At the far end of a folding rotisserie, this upright carries the free end of the spit: a 3.6 mm neck, 5 mm long, between a 5 mm square and a 4.8 mm tip, with its axis 118 mm above the ground. Measured from the ground (z) and the middle (y), it hinges inward through 86° on 3 mm pins at z 17.5, with the base's knuckles at |y| 41 to 55. The base's end wall, 14 mm high and reaching to |y| 92, has its outer face 1.6 mm inboard of the hinge axis and serves as the stop. Two latch tongues, 2 mm thick, pass through at |y| 81 to 83, z 31.4 to 42.1, each with a 0.7 mm pip on its outer side. A wire handle of 5 mm is welded on at y ±44, z 35. It bears 12 N down and 40 N along the spit, at 300 °C. Yearly need: 20,000.

A 1.5 mm sheet of 430 stainless from a progressive die does it, with two long ribs, 3 mm high, against bending. The spit slot narrows from 20 mm at the top to 8 mm and ends at z 116.2, so the neck's axis lies at 118 and the neck's shoulders hold the spit endwise.

Knuckles are curled at |y| 55.3 to 72. Outside them, 18 mm wide toes reach down past the hinge. A rib 3.2 mm high on each toe spans the gap to the base's wall and stiffens the toe. At 40 N each carries 40 × 100.5 / 10.5 / 2 = 190 N.

The latch slots are 3.2 mm wide, so the tongue can give way inward while its pip passes, and 11.3 mm high, so both ends bear on the tongue. The central cut-out stops at |y| 38, which leaves 3.5 mm of metal beside the handle's feet. Two pointed cut-outs flank the slot.

CAD program (CadQuery, mm):

```python
"""Spit upright."""

from math import cos, radians, sin, tan
import cadquery as cq

T = 1.5  # sheet of base and uprights
BASE_W = 190
KNUCKLE_R = 1.6
KNUCKLE_TURN = 290
HINGE_Z = 17.5
UPRIGHT_KNUCKLE = (55.3, 72)
UPRIGHT_W, UPRIGHT_H, UPRIGHT_FOOT = 186, 188, 21
TOE_W, TOE_Z, TOE_R = 18, 0.8, 8  # outward stops, set at assembly until the upright stands square
TOE_RIB_Z, TOE_RIB = 16, (4, 18, 1.9, 2 * KNUCKLE_R)  # it stiffens the toe past the hinge, and its crest meets the base's end wall
RIB_Y, RIB_Z, RIB = 71, 76, (4, 92, 1.9, 3)  # the crest's width, length, end radius and height
AXIS_Z, FORK_W = 118, 20
STAY_T = 2
CRANKS = [(6, 0), (10, 3.5), (25.5, 3.5), (31.5, 10.5)]  # bends of the strip that ends in a latch tongue: along it, and inward from the base's long wall
LATCH_Z = (31.2, 42.5)
PIP_H = 0.7
PIP_GAP = 0.2
NECK_D = 3.6
HOOKS = [(-48, 2), (48, 2), (0, -30)]
HOOK_W = 5
HOOK_SEAT = 0.58
HOOK_LIFT = 19


def polar(radius, angle):
    return radius * cos(radians(angle)), radius * sin(radians(angle))


RIBS = [(RIB_Y, RIB_Z, RIB), ((UPRIGHT_W - TOE_W) / 2, TOE_RIB_Z, TOE_RIB)]
STAY_Y = BASE_W / 2 - T  # inner face of the base's long wall
LATCH_Y = STAY_Y - CRANKS[-1][1] - STAY_T / 2


def rounded(*corners):
    """A closed outline from its corners: x, y and radius."""
    points = [cq.Vector(x, y) for x, y, _ in corners]
    outline = cq.Workplane("XY")
    for i, (_, _, r) in enumerate(corners):
        corner = points[i]
        back = (points[i - 1] - corner).normalized()
        ahead = (points[(i + 1) % len(points)] - corner).normalized()
        half_angle = back.getAngle(ahead) / 2
        setback = r / tan(half_angle)
        start = corner + back * setback
        outline = outline.lineTo(start.x, start.y) if i else outline.moveTo(start.x, start.y)
        if r:
            middle = corner + (back + ahead).normalized() * (r / sin(half_angle) - r)
            end = corner + ahead * setback
            outline = outline.threePointArc((middle.x, middle.y), (end.x, end.y))
    return outline.close()


def symmetric(*half):
    return rounded(*half, *[(-x, y, r) for x, y, r in reversed(half) if x])


def curl(span, thickness, radius, turn):
    """A strip curled about the x axis; it starts underneath, toward -y."""
    outer, middle, end = radius + thickness, -90 - turn / 2, -90 - turn
    return (
        cq.Workplane("YZ", origin=(min(span), 0, 0))
        .moveTo(*polar(outer, -90))
        .threePointArc(polar(outer, middle), polar(outer, end))
        .lineTo(*polar(radius, end))
        .threePointArc(polar(radius, middle), polar(radius, -90))
        .close()
        .extrude(abs(span[1] - span[0]))
    )


def mound(length, width, radius, height):
    """The form of an emboss, from the sizes of its crest; the walls slope at 45 degrees."""
    foot = cq.Sketch().rect(length + 2 * height, width + 2 * height).vertices().fillet(radius + height)
    return cq.Workplane("XY").placeSketch(foot).extrude(height, taper=45)


def upright_sheet():
    """x runs across the frame, y upward."""
    side, (k0, k1), top = UPRIGHT_W / 2, UPRIGHT_KNUCKLE, UPRIGHT_H
    seat = AXIS_Z - NECK_D / 2
    (hook_x, hook_y), slot = HOOKS[1], HOOK_W + 0.6
    sill, left = AXIS_Z + hook_y + HOOK_SEAT, hook_x - slot / 2
    latch_w = STAY_T + PIP_H + 0.5  # the pip passes when the tongue gives way inward
    latch_y = LATCH_Y + STAY_T / 2 + PIP_GAP - latch_w / 2
    sheet = symmetric(
        (0, 36, 4), (38, 97, 1.2), (38, 29, 2), (k0, 29, 2), (k0, HINGE_Z, 0), (k1, HINGE_Z, 0), (k1, UPRIGHT_FOOT, 0.8),
        (side - TOE_W, UPRIGHT_FOOT, 0.8), (side - TOE_W, TOE_Z, TOE_R), (side, TOE_Z, TOE_R), (side, top, 12), (FORK_W / 2, top, 8),
        (4, seat, 3.7),
    ).extrude(T)
    kite = rounded(
        (left, sill, 0.3), (left + slot, sill, 0.3), (58, 137, 3), (59, 162, 0.8), (left, sill + HOOK_LIFT, 3)
    ).extrude(T)
    latch = (
        cq.Workplane("XY")
        .box(latch_w, LATCH_Z[1] - LATCH_Z[0], T, centered=(True, True, False))
        .edges("|Z")
        .fillet(0.3)
        .translate((latch_y, sum(LATCH_Z) / 2, 0))
    )
    for opening in (kite, latch):
        sheet = sheet.cut(opening).cut(opening.mirror("YZ"))
    return sheet


knuckle = curl(UPRIGHT_KNUCKLE, T, KNUCKLE_R, KNUCKLE_TURN).translate((0, HINGE_Z, T + KNUCKLE_R))
upright = upright_sheet().union(knuckle).union(knuckle.mirror("YZ"))

for x, y, rib in RIBS:
    form = mound(*rib)
    for side in (-x, x):
        upright = upright.union(form.translate((side, y, T))).cut(form.translate((side, y, 0)))

result = upright
```
